- Joins two of the three corner pads of a moving platform; three beams close the ring.
- Datum: platform centre and the beam's top face. Each pad's axis runs outward at 30° to the beam; u is along that axis, v is across it toward the beam.
- Each end is gripped between a pad and a plate below it. M10 at u 502 and 584, v 40; M8 at u 468 and 607, v 58, and at u 402, v 88.
- The lower plate reaches to v 72, and under the beam to 293 mm from the centre. M8 payload screws pass through pad and plate on the pad axis, at u 400, 445, 490 and 596, and the next beam takes the pad's other half: stay clear of both.
- Braces: M8 through top and bottom, 277 mm from the centre and 40 mm either side of the beam's middle. They fit over a height of 76 mm.
- A ball joint's bolt lies across the pad axis at u 543, 52 mm down, and is pulled out sideways: leave everything below 42 mm free there.
- Load: up to 630 Nm of bending in the vertical plane.
- Low mass counts, since it moves. 300 a year.

A moving frame wants depth with little metal, so the beam is a folded channel of 3.42 mm S235: 76 mm high, 50 mm flanges, open toward the platform's centre so that nuts can be reached. Through the brace holes the flanges alone have about 9,700 mm³, so 630 Nm gives 65 MPa. Seven triangular windows take mass out of the web, which does little in bending.

At each end the web turns 30° and runs on beside the pad as a skirt, with its own top flange reaching in to v 15. Pad and lower plate grip that flange, and no welded bracket is needed. The skirt tapers from 70 mm deep to 33 mm, so the ball bolt can be drawn out under it.

That makes six bends. The skirts are splayed first, then their flanges and the two long ones are folded. Slits and reliefs at the corners keep neighbouring bends from tearing each other.

The model, in CadQuery:

```python
"""Top beam.

The origin is at the middle of the beam's length, on the web's outer face and level with the top face. x runs outward, z up, and the platform's centre is at x = -304.
Below, a leg is a pad's axis, with u and v; a side is a beam, with n outward from the platform's centre and w along the beam.
"""

from math import cos, radians, sin, tan
import cadquery as cq

LEG_TO_SIDE = 60
SHEET = 3.42
SHEET_R = 4
SHEET_BEND = SHEET + SHEET_R
CLEAR = {4: 4.5, 5: 5.5, 6: 6.6, 8: 9, 10: 11, 12: 13, 24: 25}
BALL_U = 543
BLOCK_V = (29, 51)
BLOCK_SCREW_U = 41
BEAM_N, BEAM_H, BEAM_FLANGE, SKIRT_V, BEAM_TIP, BEAM_SLOT_V = 304, 76, 50, 86, 621, 15
SKIRT = [(BEAM_TIP, 23), (BEAM_TIP - 10, 33), (545, 33)]  # u, depth
SKIRT_DEPTH, BEAM_SEAM, BEAM_SEAM_ANGLE, BEAM_RELIEF = 70, 1, 20, 4
BEAM_WINDOW, BEAM_WINDOW_DEPTH, BEAM_WINDOWS = (47, 41), 39, [(0, -1), (63, 1), (195, -1), (261, 1)]
PAD_SCREWS = [(607, 58), (468, 58), (402, 88)]
BRACE_SCREW = (277, 40)


def to_leg(n, w):
    """(u, v) in the nearer leg of a point on a side."""
    a = radians(LEG_TO_SIDE)
    return n * cos(a) + w * sin(a), n * sin(a) - w * cos(a)


to_side = to_leg  # the mapping is a reflection, and so its own inverse


def on_line(n, v):
    """u where the line at n along a side crosses the line at v along a leg."""
    return (n - v * sin(radians(LEG_TO_SIDE))) / cos(radians(LEG_TO_SIDE))


def setback(reach, angle):
    return reach * tan(radians(angle / 2))


BLOCK_MID = sum(BLOCK_V) / 2
BLOCK_SCREWS = [(BALL_U + k * BLOCK_SCREW_U, BLOCK_MID) for k in (-1, 1)]


def across(points):
    """The points and their mirror images across the y axis, in order round an outline."""
    return [*points, *((-p[0], *p[1:]) for p in reversed(points) if p[0])]


def outline(points):
    """A polygon; a third number rounds that corner."""
    s = cq.Sketch().polygon([p[:2] for p in [*points, points[0]]])
    for x, y, r in (p for p in points if len(p) > 2):
        s = s.vertices(cq.selectors.NearestToPointSelector((x, y, 0))).fillet(r).reset()
    return s


def triangle(x, y, size, way, r):
    """A round-cornered window, centred in its height, that points up (1) or down (-1)."""
    base, low = size[0] / 2, y - way * (size[1] - r) / 2
    return outline([(x - base, low, r), (x + base, low, r), (x, low + way * size[1], r)])


def fold(face, a, b, angle, t, r):
    """The bend of a sheet that lies from 0 to t on face, along a to b with the flange on the left; and the flange's plane, which carries on in the same coordinates."""
    hinge = t + r if angle > 0 else -r
    start, end = (face.toWorldCoords((*p, 0)) for p in (a, b))
    along = end - start
    axis = [(0, hinge), (along.Length, hinge)]
    if angle < 0:
        axis.reverse()
    bend = (
        cq.Workplane(cq.Plane(start, along, along.cross(face.zDir)))
        .rect(along.Length, t, centered=False)
        .revolve(abs(angle), *axis)
    )
    turn = (
        cq.Location((*a, hinge))
        * cq.Location((0, 0, 0), (b[0] - a[0], b[1] - a[1], 0), angle)
        * cq.Location((-a[0], -a[1], -hinge))
    )
    return bend, cq.Plane(cq.Location(face) * turn)


web = cq.Plane((0, 0, 0), (0, -1, 0), (-1, 0, 0))
knee, splay = on_line(BEAM_N, SKIRT_V), 90 - LEG_TO_SIDE
half = to_side(knee, SKIRT_V)[1] - setback(SHEET_R, splay)
top, bottom, end, foot_end = -SHEET_BEND, SHEET_BEND - BEAM_H, half - BEAM_SEAM, half - 2 * BEAM_RELIEF
along_skirt = lambda u: half + u - knee - setback(SHEET_R, splay)
inward = lambda depth: depth - SHEET_BEND
slant = lambda depth: inward(depth) * tan(radians(BEAM_SEAM_ANGLE))

beam = cq.Workplane(web).placeSketch(
    outline(across([(foot_end, bottom), (foot_end, bottom + 2), (foot_end + BEAM_RELIEF, bottom + 2), (foot_end + BEAM_RELIEF, -SKIRT_DEPTH), (half, -SKIRT_DEPTH),
                    (half, top - 2), (end, top - 2), (end, top)]))
).extrude(SHEET)
windows = [triangle(w, -BEAM_WINDOW_DEPTH, BEAM_WINDOW, way, 4) for w, way in across(BEAM_WINDOWS)]
beam = beam.cut(cq.Workplane(web).placeSketch(*windows).extrude(SHEET))

for k, y, reach, cut_back, screws in ((1, top, end, slant(BEAM_FLANGE), [BRACE_SCREW, to_side(*PAD_SCREWS[2])]), (-1, bottom, foot_end, 0, [BRACE_SCREW])):
    bend, flange = fold(web, (-k * reach, y), (k * reach, y), 90, SHEET, SHEET_R)
    plate = (
        cq.Workplane(flange)
        .placeSketch(outline(across([(reach, y), (reach - cut_back, y + k * inward(BEAM_FLANGE), 8)])))
        .extrude(SHEET)
        .pushPoints(across([(w, y + k * inward(BEAM_N - n)) for n, w in screws]))
        .circle(CLEAR[8] / 2)
        .cutBlind(SHEET)
    )
    beam = beam.union(bend).union(plate)

# a skirt along each pad, with the flange that pad and under plate grip
root, tip, width = half + BEAM_SEAM, along_skirt(BEAM_TIP), SKIRT_V - BEAM_SLOT_V
for k in (1, -1):
    sided = lambda corners: [(k * x, *rest) for x, *rest in corners]
    bend, skirt = fold(web, *sided([(half, top - 2), (half, -SKIRT_DEPTH)])[::k], -splay, SHEET, SHEET_R)
    plate = cq.Workplane(skirt).placeSketch(
        outline(sided([(half, -SKIRT_DEPTH), (half, top - 2), (root, top - 2), (root, top), (tip, top), *((along_skirt(u), -depth, 3) for u, depth in SKIRT)]))
    ).extrude(SHEET)
    beam = beam.union(bend).union(plate)

    bend, flange = fold(skirt, *sided([(root, top), (tip, top)])[::k], 90, SHEET, SHEET_R)
    plate = cq.Workplane(flange).placeSketch(
        outline(sided([(root, top), (tip, top), (tip, top + inward(width), 3), (root - slant(width), top + inward(width), 8)]))
    ).extrude(SHEET)
    for d, places in ((10, BLOCK_SCREWS), (8, PAD_SCREWS[:2])):
        plate = (
            plate.pushPoints(sided([(along_skirt(u), top + inward(SKIRT_V - v)) for u, v in places]))
            .circle(CLEAR[d] / 2)
            .cutBlind(SHEET)
        )
    beam = beam.union(bend).union(plate)

result = beam
```
